- Carries one end of a steel pinion that lifts a robot's flippers; another bearing holds the far end.
- Seat: a 25.00 mm hole through an 8 mm aluminium plate. Depths count from the plate's inner face.
- The gearmotor's pilot fills the hole from 0 to 2 mm.
- The pinion's hardened, ground journal is 16.96 mm in diameter and runs from 3.0 to 8.2 mm. Its teeth, as large as the hole, begin there.
- The motor's hexagon has 0.15 mm of play in the pinion and must carry torque only.
- Load: at most 20.6 N·m on a 10.5 mm pitch radius, a tooth force of 2.1 kN; about two thirds of it comes here.
- Speed 37 rpm, in short moves, inside a closed gear case.
- 60 a year.

There are 4 mm between journal and hole and about 6 mm of length, too little for a common rolling bearing. At 37 rpm the journal slides at only 0.03 m/s, so a plain bush does, greased when the pinion goes in.

I turn it from phosphor bronze, 5.5 mm long. It sits flush with the plate's outer face, 0.2 mm clear of the teeth, and stops 0.5 mm short of the motor's pilot. Between the chamfers 4.4 mm of journal bears: 1400 N / (17 × 4.4) = 19 MPa, moderate for bronze on a hardened shaft.

The outside is 25.04 mm, a press fit in the hole. The bore is 17.00 mm, 0.04 over the journal and well below the hexagon's play, so the bush guides and the motor does not. Pressing closes the bore by about 0.02 mm, half of that clearance, so it is reamed back to 17.00 mm and checked once the bush is in.

The part in CadQuery (millimetres):

```python
"""Pinion bush. In the side plate; it takes two thirds of the teeth's force.
z = 0 is the end toward the motor, 2.5 mm from the plate's inner face."""

import cadquery as cq

MOTOR_PILOT = 25
JOURNAL_D = (17, 15)

PINION_BUSH_L = 5.5

result = (
    cq.Workplane("XY")
    .circle((MOTOR_PILOT + 0.04) / 2)
    .circle(JOURNAL_D[0] / 2)
    .extrude(PINION_BUSH_L)
    .faces("|Z")
    .edges()
    .chamfer(0.3)
)
```
